This part holds the bearings in which a robot's screen turns. It stands on a 3 mm steel plate, whose top on the turning axis is the datum; the plate has a 33 mm hole and three countersunk M3 holes evenly round a 45.5 mm circle, one of them straight to the robot's left, and two ball bearings, 25 × 37 × 7, lie 8 mm apart, with a spacer ring between their outer rings and the lower one on the plate. The turning post is 28 mm across above the bearings and widens to 40 mm at height 31, and a 5 mm steel pin, 27.5 mm up, sticks out of its front to a radius of 20 mm and must be stopped 31° to each side. A plastic hood with a 42.2 mm bore needs a spigot, and a shoulder 7 mm up. People push the screen with 40 N, up to 285 mm up or 165 mm off the axis; 2,000 a year.

A 40 N push 274 mm above the middle of the bearings gives 11 N m, or about 730 N on each bearing at 15 mm between their centres. Both seats must therefore be truly in line, so one 37 mm bore is turned for both, from aluminium tube.

The bearings go in from below against a 33 mm lip, and the plate closes the bore under them. The body is 42 mm across, which is the hood's spigot, and the 52 × 7 mm flange is its shoulder. Three M3 threads run through the flange.

Above the lip, a crown rises to 30 mm, 1 mm under the wide part of the post. A notch milled in its front stops the pin at 31°. A push at the screen's edge gives 6.6 N m, or about 360 N on the pin. It bears on only about 3 mm of the flank, so the aluminium will bed in there, which needs a test.

CAD program (build123d, mm):

```python
"""Neck housing."""

import math
from build123d import *

SHAKE_RANGE = [-30, 30]
LEAD_IN = 1
NECK_Z = 1108
NECK_T = 3
NECK_TOP = NECK_Z + NECK_T
SHAKE_BEARING = (25, 37, 7)
BEARING_GAP = 8
HOUSING_D, HOUSING_FLANGE, HOUSING_BOLTS, HOUSING_LIP = 42, (52, 7), 45.5, 2
BEARINGS_TOP = NECK_TOP + 2 * SHAKE_BEARING[2] + BEARING_GAP
STOP_PIN, CROWN_H = (5, 14), 6  # a steel pin in the post swings in a notch of the housing's crown, and is the shake's stop
HOUSING_TOP = BEARINGS_TOP + HOUSING_LIP + CROWN_H
Z = Vector(0, 0, 1)


def peg(at, way, d, length, draft=0):
    """A round rod from a point along a way, which widens by the draft."""
    plane, more = Plane(Vector(at), z_dir=way), length * math.tan(math.radians(draft))
    return Solid.make_cone(d / 2, d / 2 + more, length, plane) if draft else Solid.make_cylinder(d / 2, length, plane)


def turned(points):
    """A solid of revolution about z, from its outline as radius and z."""
    with BuildPart() as solid:
        with BuildSketch(Plane.XZ):
            Polygon(*points, align=None)
        revolve(axis=Axis.Z)
    return solid.part


HOUSING_SPOTS = [(HOUSING_BOLTS / 2 * math.cos(a), HOUSING_BOLTS / 2 * math.sin(a)) for a in map(math.radians, (0, 120, 240))]


def housing_outline():
    seat, top, crown, (flange, thick) = SHAKE_BEARING[1] / 2, BEARINGS_TOP - NECK_TOP, HOUSING_TOP - NECK_TOP, HOUSING_FLANGE
    return [(seat + 0.5, 0), (flange / 2, 0), (flange / 2, thick), (HOUSING_D / 2, thick), (HOUSING_D / 2, crown - LEAD_IN), (HOUSING_D / 2 - LEAD_IN, crown),
            (seat - 2, crown), (seat - 2, top), (seat, top), (seat, 0.5)]


def notch_flank(side, reach):
    """A point on a flank of the notch, which the stop pin meets a degree past the range."""
    return Vector(side * STOP_PIN[0] / 2, -reach).rotate(Axis.Z, side * (SHAKE_RANGE[1] + 1))


with BuildPart() as housing:
    add(turned(housing_outline()))
    with BuildSketch(Plane.XY.offset(HOUSING_TOP - NECK_TOP)):
        Polygon(notch_flank(1, 0), notch_flank(-1, 0), notch_flank(-1, HOUSING_D), notch_flank(1, HOUSING_D), align=None)
    extrude(amount=-CROWN_H, mode=Mode.SUBTRACT)
    add([peg((x, y, 0), Z, 3, HOUSING_FLANGE[1]) for x, y in HOUSING_SPOTS], mode=Mode.SUBTRACT)

result = housing.part
```
